We need the rail that carries the inboard end of a drive wheel's axle on a small mobile robot. The frame is welded from 25 mm square 6061 tube.

Measure x forward from the rear rail's centre line. Your rail starts at that rail's front face, x = 12.5. A 25 mm cross stub meets its outer side at x = 432.5, and a 25 mm cross rail its inner side at x = 250. Its top is flush with the frame, under a deck held by one 4 mm rivet at x = 220.

The 12.7 mm axle crosses at x = 312, at mid-height, and must line up with a hole in the outer rail 102.5 mm away. A chain-drive block stands above on two vertical 6 mm bolts at x = 123.2 and 187.2. Their nuts sit under the rail on a 4 mm plate of the rail's width, which bears on its side walls. The block must slide 2 mm each way to tension the chain.

Loads are 200 N up at the axle and a 400 N chain pull between block and axle. Two a year.

The frame is welded 6061 tube, so this rail is the same stock: 25 mm square with a 3 mm wall, sawn to 432.5 mm. It ends at x = 445, so the stub lands on its full width.

Held at x = 12.5 and 432.5, the rail sees 200 × 299.5 × 120.5 / 420 = 17,200 N mm at the axle. With the hole cut, the section modulus is about 1,650 mm³, which gives 10 MPa. The chain pulls on the block's shaft, 52.5 mm above the rail's middle, which adds 400 × 52.5 = 21,000 N mm. Even if both peaks met at a bolt slot, where the modulus is about 1,350 mm³, they would give 38,200 / 1,350 = 28 MPa. Beside a weld, 6061 yields at roughly 100 MPa. Stock size therefore settles the wall.

The 12.8 mm axle hole passes through both side walls at mid-height, where bending stress is lowest. It is drilled before welding, so a 12.7 mm bar through this hole and the outer rail's should hold the two in line while the frame is welded.

The two bolt slots run right through from top to bottom, 6.6 mm wide and 10.6 mm long. That is a clearance hole plus 2 mm of travel each way. One 4.1 mm hole in the top wall takes the deck's rivet.

The part in CadQuery (millimetres):

```python
"""Inner rail."""

import math
import cadquery as cq


def sin(degrees):
    return math.sin(math.radians(degrees))


SIDES = (-1, 1)
CLEAR = {3: 3.4, 4: 4.5, 5: 5.5, 6: 6.6, 8: 9.0}
RIVET_HOLE = 4.1
BIG = 25
WALL = 3
RAIL_Y = 415
RAIL_Z = 100
RAIL_TOP = RAIL_Z + BIG / 2
INNER_Y = 312.5  # inner rails beside the wheels
DECK_RAIL_X = 250
STUB_X = 432.5
DECK_T = 5
DECK_Z = RAIL_TOP + DECK_T
DECK_RIVETS = [
    *[(0, y) for y in (-150, 0, 150)],
    *[(DECK_RAIL_X, y) for y in (-200, 0, 200)],
    *[(x, s * y) for x, y in ((60, RAIL_Y), (220, INNER_Y)) for s in SIDES],
]
WHEEL_X = 312
AXLE_D = 12.7
CHAIN_PITCH = 9.525
CHAIN_LINKS = 60
WHEEL_TEETH = 36
JACK_TEETH = 13
JACK_H = 35
JACK_BOLT = 32
CHAIN_SET = 2  # the block slides this far each way to tension the chain


def pitch_radius(teeth):
    return CHAIN_PITCH / 2 / sin(180 / teeth)


def chain_centres():
    """The distance of the sprockets at which the chain closes."""
    centres = 160.0
    for _ in range(20):
        lean = math.asin((pitch_radius(WHEEL_TEETH) - pitch_radius(JACK_TEETH)) / centres)
        wrap = WHEEL_TEETH * (0.5 + lean / math.pi) + JACK_TEETH * (0.5 - lean / math.pi)
        centres = (CHAIN_LINKS - wrap) * CHAIN_PITCH / 2 / math.cos(lean)
    return centres


CHAIN_C = chain_centres()
JACK_Z = DECK_Z + JACK_H
JACK_X = WHEEL_X - math.sqrt(CHAIN_C**2 - (JACK_Z - RAIL_Z) ** 2)


def square_tube(size, start, end):
    return (
        cq.Workplane("YZ", origin=(start, 0, 0))
        .rect(size, size)
        .rect(size - 2 * WALL, size - 2 * WALL)
        .extrude(end - start)
    )


axle_hole = (
    cq.Workplane("XZ")
    .center(WHEEL_X, 0)
    .circle((AXLE_D + 0.1) / 2)
    .extrude(BIG / 2, both=True)
)

# Round-ended slots
slots = (
    cq.Workplane("XY")
    .pushPoints([(JACK_X + s * JACK_BOLT, 0) for s in SIDES])
    .slot2D(CLEAR[6] + 2 * CHAIN_SET, CLEAR[6])
    .extrude(BIG / 2, both=True)
)

rivet_holes = (
    cq.Workplane("XY", origin=(0, 0, BIG / 2))
    .pushPoints([(x, 0) for x, y in DECK_RIVETS if y == INNER_Y])
    .circle(RIVET_HOLE / 2)
    .extrude(-WALL)
)

rail = (
    square_tube(BIG, BIG / 2, STUB_X + BIG / 2)
    .cut(axle_hole)
    .cut(slots)
    .cut(rivet_holes)
)

result = rail
```
